- A skirt that keeps dirty water from escaping sideways between a robot's scrubbing brushes and its rear wheel.
- Datum: floor under the rear axle; distances forward and up.
- Hangs against the inner face of a steel plate with M5 threads at 318, 240 and 153 mm forward, all 132 mm up.
- A steel strip, 199 x 24 mm and centred on those screws, clamps it.
- The rear tyre, 125 mm in radius, turns in the same plane just behind.
- Its lower edge drags over joints and grit, and must be adjustable down to the floor as it wears.
- Wet, with detergent. 600 a year.

A skirt that drags over grit has to bend and spring back, so it is natural rubber, 4 mm thick. It is a flat shape, 205 x 149 mm with 8 mm corners, and a simple knife die cuts outline and slots together.

The rear edge stands 133 mm ahead of the axle, which leaves 8 mm to the tyre at its closest point.

The three fixing holes are upright slots, 5.5 mm wide, that give 10 mm of travel. Fitted at its highest, the flap hangs 7 mm above the floor. Loosening the screws lets it down to touch, with 3 mm left over for wear. The clamp strip spreads the screws' pull, so the rubber does not tear at the slots.

The part in build123d (millimetres):

```python
"""Flap, drawn flat: x runs rearward from the rear axle, so that places ahead of it are negative; y runs up from the floor."""

import math
from build123d import *

CLEARANCE = {3: 3.4, 4: 4.5, 5: 5.5, 6: 6.6, 8: 9, 10: 11}
FLAP_X, FLAP_Z, FLAP_T, FLAP_SET = (-338, -133), (7, 156), 4, 10  # slots let it down to the floor
FLAP_FIX_X = (-318, -240, -153)
FLAP_FIX_Z = 132


def outline(points):
    """A flat face through corners (u, v) or (u, v, radius)."""
    corners, edges, ends = [Vector(p[0], p[1]) for p in points], [], []
    for k, (p, here) in enumerate(zip(points, corners)):
        back, ahead = (corners[k - 1] - here).normalized(), (corners[(k + 1) % len(points)] - here).normalized()
        radius, half = p[2] if len(p) > 2 else 0, math.acos(max(-1, min(1, back.dot(ahead)))) / 2
        run = radius / math.tan(half) if radius else 0
        ends.append((here + back * run, here + ahead * run, here + (back + ahead).normalized() * (radius / math.sin(half) - radius) if radius else None))
    for k, (start, end, middle) in enumerate(ends):
        if middle is not None:
            edges.append(Edge.make_three_point_arc(start, middle, end))
        if (ends[(k + 1) % len(ends)][0] - end).length > 1e-6:
            edges.append(Edge.make_line(end, ends[(k + 1) % len(ends)][0]))
    face = Face(Wire(edges))
    return face if face.normal_at().Z > 0 else Face(Wire([e.reversed() for e in edges[::-1]]))


def oblong(u, v, w, h, r=0):
    """A rectangle about (u, v) with round corners."""
    return outline([(u + a * w / 2, v + b * h / 2, r) for a, b in ((-1, -1), (1, -1), (1, 1), (-1, 1))])


with BuildPart() as flap:
    with BuildSketch():
        add(oblong(sum(FLAP_X) / 2, sum(FLAP_Z) / 2, FLAP_X[1] - FLAP_X[0], FLAP_Z[1] - FLAP_Z[0], 8))
        with Locations(*[(x, FLAP_FIX_Z + FLAP_SET / 2) for x in FLAP_FIX_X]):
            SlotCenterToCenter(FLAP_SET, CLEARANCE[5], rotation=90, mode=Mode.SUBTRACT)
    extrude(amount=FLAP_T)

result = flap.part
```
